Design the pinion that takes torque from the first stage's planet carrier into the second stage of a small planetary gearbox. Measure from the carrier's face, plus toward the second stage.

- Carrier: 3.5 mm thick, with an 18-tooth hole of module 0.5, 7.8 mm across the tooth tips and 9.05 mm across the roots.
- Behind the carrier the first stage's own pinion begins at -4, and turns faster; the two must not touch.
- A hardened washer, 0.3 mm thick with a 9.1 mm bore, lies on the carrier's face, and the pinion must hold it there.
- Three planets of 27 teeth, module 0.5, 20° pressure angle, run on an 11.25 mm radius from 0.5 to 8.5.
- A bronze bush with a 4 mm bore stands from 8.8 to 12.8 and steadies the free end.
- Peak torque 2.5 N·m in both directions, at about 330 rpm. Greased for life.
- 2,000 a year.

The ratio and centre distance leave an 18-tooth pinion, 10 mm over its tips. At 2.5 N·m each planet takes 185 N, or about 150 MPa at the tooth root over 8 mm. Wear decides the steel: 16MnCr5, case-hardened to 58 HRC.

The carrier's hole has the same tooth count and module, so one hobbing pass cuts both gear and spline. The last 4 mm is first turned down to 9 mm, to enter the hole. Spline pressure is about 16 MPa, and a bond keeps it from working loose.

The step from 9 to 10 mm sits at 0.3 and clamps the washer. The full teeth run 8.4 mm, a little past the planets at both sides. At the free end a 3.97 mm pilot, 3.8 mm long, runs in the bush. It is ground after hardening, which would otherwise leave it out of true.

The model, in CadQuery:

```python
"""Second sun, the pinion. The carrier's face is at z = -27.5, and the second stage lies toward minus z."""

import math
import cadquery as cq

MODULE = 0.5
SUN_TEETH = 18
PRESSURE_ANGLE = 20
BACKLASH = 0.04
SUN_D = MODULE * (SUN_TEETH + 2)
THRUST_T = 0.3
SPLINE_D = 9
SHAFT_D = 3.97
SHAFT_Z, GEAR_Z, SPLINE_Z, TOP_Z = -40, -36.2, -27.5 - THRUST_T, -23.8


def sin(degrees):
    return math.sin(math.radians(degrees))


def cos(degrees):
    return math.cos(math.radians(degrees))


def polar(radius, angle):
    return (radius * cos(angle), radius * sin(angle))


def tooth_flank(teeth, tip_r, root_r, thinning):
    """Three points (radius, angle from the tooth's middle) up an involute flank."""
    pitch_r = MODULE * teeth / 2
    base_r = pitch_r * cos(PRESSURE_ANGLE)
    involute = lambda r: math.degrees(math.tan(math.acos(base_r / r)) - math.acos(base_r / r))
    half = 90 / teeth - math.degrees(thinning / 2 / pitch_r) + involute(pitch_r)
    return [(r, half - involute(r)) for r in (max(base_r, root_r), pitch_r, tip_r)]


def gear_outline(teeth, z):
    """A spur gear with a tooth on x."""
    tip_r, root_r = MODULE * (teeth + 2) / 2, MODULE * (teeth - 2.5) / 2
    flank = tooth_flank(teeth, tip_r, root_r, BACKLASH)
    foot_r, foot = root_r + 0.3 * MODULE, flank[0][1]  # where the rounded root begins
    outline = cq.Workplane("XY", origin=(0, 0, z)).moveTo(*polar(foot_r, -foot))
    for k in range(teeth):
        middle = k * 360 / teeth
        up, down = ([polar(r, middle + way * a) for r, a in flank] for way in (-1, 1))
        outline = (
            outline.lineTo(*up[0])
            .threePointArc(up[1], up[2])
            .threePointArc(polar(tip_r, middle), down[2])
            .threePointArc(down[1], down[0])
            .lineTo(*polar(foot_r, middle + foot))
            .threePointArc(polar(root_r, middle + 180 / teeth), polar(foot_r, middle + 360 / teeth - foot))
        )
    return outline.close()


shaft = (
    cq.Workplane("XY", origin=(0, 0, SHAFT_Z))
    .circle(SHAFT_D / 2)
    .extrude(GEAR_Z - SHAFT_Z)
    .faces("<Z")
    .chamfer(0.3)
)

blank = (
    cq.Workplane("XY", origin=(0, 0, GEAR_Z))
    .circle((SUN_D + 0.1) / 2)
    .extrude(SPLINE_Z - GEAR_Z)
    .faces(">Z")
    .workplane()
    .circle(SPLINE_D / 2)
    .extrude(TOP_Z - SPLINE_Z)
    .faces(">Z")
    .chamfer(0.2)
)

gear = gear_outline(SUN_TEETH, GEAR_Z).extrude(TOP_Z - GEAR_Z).intersect(blank)

result = gear.union(shaft)
```
